Seal the joint between a motor's aluminium body and its plastic rear cover to IP65. The metal may reach about 107 °C, and coolant and oil get at the edge.

All positions are from the shaft's axis and repeat in four quadrants. The body's face is flat, apart from a round boss in the middle, 51.1 mm across and 1.8 mm high. The cover has a recess that leaves 0.8 mm of height once it is screwed down. The recess is 58.3 mm square, but open along the top between its corners, where the cover itself ends 29.1 mm up. Its corners are missing beyond 18.9 mm in both directions, with an inner radius of 5.85 mm. Hard pads fill it beyond 24.85 mm sideways and 14.45 mm up, with their inner corner cut off at 45° through the axis of an M3 screw at 26.6, 16.2, whose hole is 3.5 mm across. The cover's wall presses only on the outer edge of the recess. 20,000 sets a year, one each.

Hot metal with oil and coolant at the edge calls for FKM. The joint is flat and the gap fixed, so a piece cut from 1 mm sheet on a steel-rule die is enough. In the 0.8 mm gap it is squeezed by 20%, and the cover's hard pads stop the screws from crushing it further.

The outline follows the edges of the recess with 0.3 mm of play, which makes it 57.7 mm square. Along the open top it ends 0.25 mm inside the cover's face. At each screw it turns inward on a radius of 2.05 mm about the screw's axis, so it passes inside the screws and they need no seals of their own.

The bore is a plain circle of 51 mm. It is pushed over the 51.1 mm boss and hugs it, which centres the gasket while the cover goes on. The screw holes, 3.4 mm at their narrowest, let the cover shift by 0.2 mm, and the play of 0.3 mm at the outline is more than that. A bore of 51.6 mm would leave the gasket another 0.25 mm to each side of the boss; with only 0.15 mm of play at the outline, the cover's edge could then land on up to 0.3 mm of rubber and pinch it. The boss doesn't stop the gasket from turning, so the fitter squares it to the body's edges before the cover goes on. The narrowest place is 3.35 mm wide, broad enough to lie flat by itself.

The part in build123d (millimetres):

```python
"""Cover gasket."""

import math
from build123d import *

BOLT_CIRCLE = 70
TIE_X, TIE_Y, TIE_HOLE = 26.6, 16.2, 3.4  # the M3 screws of flange and cover
BODY = 59.5
FLUTE_R = 5.25
BODY_EDGE_R = 1
BOLT_XY = BOLT_CIRCLE / 2 * math.cos(math.radians(45))
NOTCH_X, NOTCH_Y, NOTCH_R, NOTCH_EDGE_R = 23.4, 12.4, 3.5, 1.5
COVER_WALL = 2
RAIL_X = 13.4
RAIL_Y = 21.3
GASKET_T = 1
GASKET_BORE = 51  # hugs the boss of 51.1, which centres the gasket
GASKET_PLAY = 0.3  # more than the 0.2 by which the cover can shift on its screws
COVER_LIP = 0.6
QUADRANTS = [(1, 1), (-1, 1), (-1, -1), (1, -1)]


def sharp(sketch):
    """The corners of a sketch at which its outline has a kink."""
    def ways(v):
        return [e.tangent_at(end) for e in sketch.edges() for end in (0, 1) if (e @ end - Vector(v)).length < 1e-4]
    return [v for v in sketch.vertices() if len(w := ways(v)) == 2 and abs(w[0].dot(w[1])) < 0.999]


def fluted_outline(height=BODY, inset=0, notched=False, railed=False):
    """The square of body and cover, with a flute behind each bolt hole; the cover has a notch at each screw too."""
    reliefs = [(BOLT_XY - FLUTE_R, BOLT_XY - FLUTE_R, FLUTE_R)] + [(NOTCH_X, NOTCH_Y, NOTCH_R)] * notched
    with BuildSketch() as sketch:
        Rectangle(BODY - 2 * inset, height - 2 * inset)
        for x, y, r in reliefs:
            with Locations(*[(i * (x + BODY / 2), j * (y + BODY / 2)) for i, j in QUADRANTS]):
                RectangleRounded(BODY + 2 * inset, BODY + 2 * inset, r + inset, mode=Mode.SUBTRACT)
        if railed:
            with Locations(*[(i * (RAIL_X + BODY / 2), RAIL_Y + BODY / 2) for i in (-1, 1)]):
                RectangleRounded(BODY, BODY, COVER_WALL, mode=Mode.SUBTRACT)
        if notched and not inset:
            fillet([v for v in sharp(sketch) if abs(v.X) > NOTCH_X - 0.1], NOTCH_EDGE_R)
        fillet(sharp(sketch), BODY_EDGE_R / 2 if inset else BODY_EDGE_R)
    return sketch.face()


r = TIE_HOLE / 2 + 0.05 + GASKET_PLAY
with BuildPart() as gasket:
    with BuildSketch() as sketch:
        add(fluted_outline(inset=COVER_LIP + GASKET_PLAY))
        with Locations(*[(i * (TIE_X + BODY / 2 - r), j * (TIE_Y + BODY / 2 - r)) for i, j in QUADRANTS]):
            RectangleRounded(BODY, BODY, r, mode=Mode.SUBTRACT)
        fillet(sharp(sketch), BODY_EDGE_R / 2)
        Circle(GASKET_BORE / 2, mode=Mode.SUBTRACT)
    extrude(amount=GASKET_T)

result = gasket.part
```
